A plane blade and its chipbreaker have to be clamped together so that neither slips under 110 N along the blade. The owner slackens this screw with a 1.2 mm flat screwdriver at every honing, slides the two apart and lifts the blade off over the head.

Take the blade's underside as datum. The blade is 2.1 mm thick with an 11 mm slot, which opens at one end into a 17 mm eye. On top of it lies the chipbreaker, 1.9 mm thick, tapped M8 x 0.75. Below the datum the bed has a recess 4.2 mm deep and 19.5 wide, in which the head travels. Above the chipbreaker 4 mm are free. Workshops are damp. Quantity: 30,000 a year.

The head must bridge an 11 mm slot yet pass a 17 mm eye, so it is 16 mm across and bears on 2.5 mm of blade at each side. It is 3.5 mm high: that leaves 0.7 mm of air in the recess, and 1.7 mm of steel under the 1.8 mm deep driver slot.

The shank is 4.5 mm long. Blade and chipbreaker take 4.0, so the chamfered tip stands just outside and the thin sheet gets nearly full thread.

Slip is resisted on two faces, under the head and under the chipbreaker. At a friction of 0.14 the screw needs 110 / 0.28 = 390 N, which about 0.7 N·m on the screwdriver gives.

I have it cold headed from C10C wire, its shank reduced to 7.5 mm, slotted, thread rolled and zinc plated. The head uses about 14 mm of 7.9 mm wire, 1.8 diameters, short enough to upset without buckling.

The part in OpenSCAD (millimetres):

```openscad
// Chipbreaker screw, drawn upside down: z = 0 is the blade's underside, the head stands above it and the shank points down.

$fn = 96;

M8 = 8;
DRIVER_SLOT = 1.2;  // for a 1.2 mm flat screwdriver
SLOT_DEPTH = 1.8;
EYE_D = 17;
CHIP_SCREW_HEAD = [16, 3.5];
CHIP_SCREW_L = 4.5;
CROWN = 0.3;

r = CHIP_SCREW_HEAD[0] / 2;
high = CHIP_SCREW_HEAD[1];

function unit(v) = v / norm(v);

// arc of the given radius that rounds corner p between its neighbours a and b, counterclockwise
function fillet(a, p, b, radius, steps = 16) =
    let (
        u = unit(a - p),
        v = unit(b - p),
        half = acos(u * v) / 2,
        centre = p + unit(u + v) * radius / sin(half),
        first = p + u * radius / tan(half) - centre,
        start = atan2(first[1], first[0]),
        sweep = 180 - 2 * half
    )
    [for (i = [0 : steps])
        let (t = start + sweep * i / steps)
        centre + radius * [cos(t), sin(t)]];

// (radius, z) outline, rounded at the rim and where the crown meets the flat top
module side() {
    rim = [r, high - CROWN];
    crown = [r / 2, high];

    polygon(concat(
        [
            [0, -CHIP_SCREW_L],
            [M8 / 2 - 0.6, -CHIP_SCREW_L],
            [M8 / 2, -CHIP_SCREW_L + 0.6],
            [M8 / 2, 0],
            [r, 0]
        ],
        fillet([r, 0], rim, crown, 0.5),
        fillet(rim, crown, [0, high], r),
        [[0, high]]
    ));
}

module screw() {
    rotate_extrude() side();
}

module slot() {
    translate([0, 0, high])
        cube([2 * EYE_D, DRIVER_SLOT, 2 * SLOT_DEPTH], center = true);
}

difference() {
    screw();
    slot();
}
```
